Two flat plates of a small quadcopter are held 20 mm apart by six of these pieces, 9,000 a year.

- Each end meets a plate squarely and takes an M2 screw on the piece's axis. The screws enter by 3 to 4 mm.
- In a hard landing the lower screw may pull with about 230 N.
- Over two of the six slides a soft bumper. Its sleeves have a bore of 3.85 mm in the top 4 mm and should grip there by 0.15 mm on the diameter. They go on by hand.
- Outdoor use, −10 to 40 °C. Mass counts.

The bumper settles the outside: a 3.85 mm bore with 0.15 mm of grip wants a bar of 4 mm. Drawn 6061-T6 bar comes in that size, so the lathe only cuts it to 20 mm, breaks the edges by 0.2 mm and makes the threads. The same piece then serves all six places.

Round an M2 thread, a 4 mm bar keeps a 1 mm wall. The 230 N pull on that ring of 9.4 mm² gives 24 MPa, which is little for this alloy.

Both ends are the same, so the piece cannot be fitted upside down. Threads run 5.5 mm deep, past the longest screw by 1.5 mm, and the drilled holes go on to 7 mm to give the tap room. About 5 mm in the middle stays solid. Anodising protects it outdoors.

CAD program (OpenSCAD, mm):

```openscad
// Standoff.

$fn = 96;

M2 = 2;
M2_CORE = 1.6;
POST_D = 4;
POST_L = 20;
POST_THREAD = 5.5;
POST_DRILL = 7;
length = POST_L;

r = POST_D / 2;
edge = 0.2;
tip = M2_CORE / 2 * tan(31);
end = [
    [0, POST_DRILL + tip],
    [M2_CORE / 2, POST_DRILL],
    [M2_CORE / 2, POST_THREAD],
    [M2 / 2, POST_THREAD],
    [M2 / 2, 0],
    [r - edge, 0],
    [r, edge]
];

module bar() {
    rotate_extrude()
        polygon(concat(
            end,
            [for (i = [len(end) - 1 : -1 : 0]) [end[i][0], length - end[i][1]]]
        ));
}

bar();
```
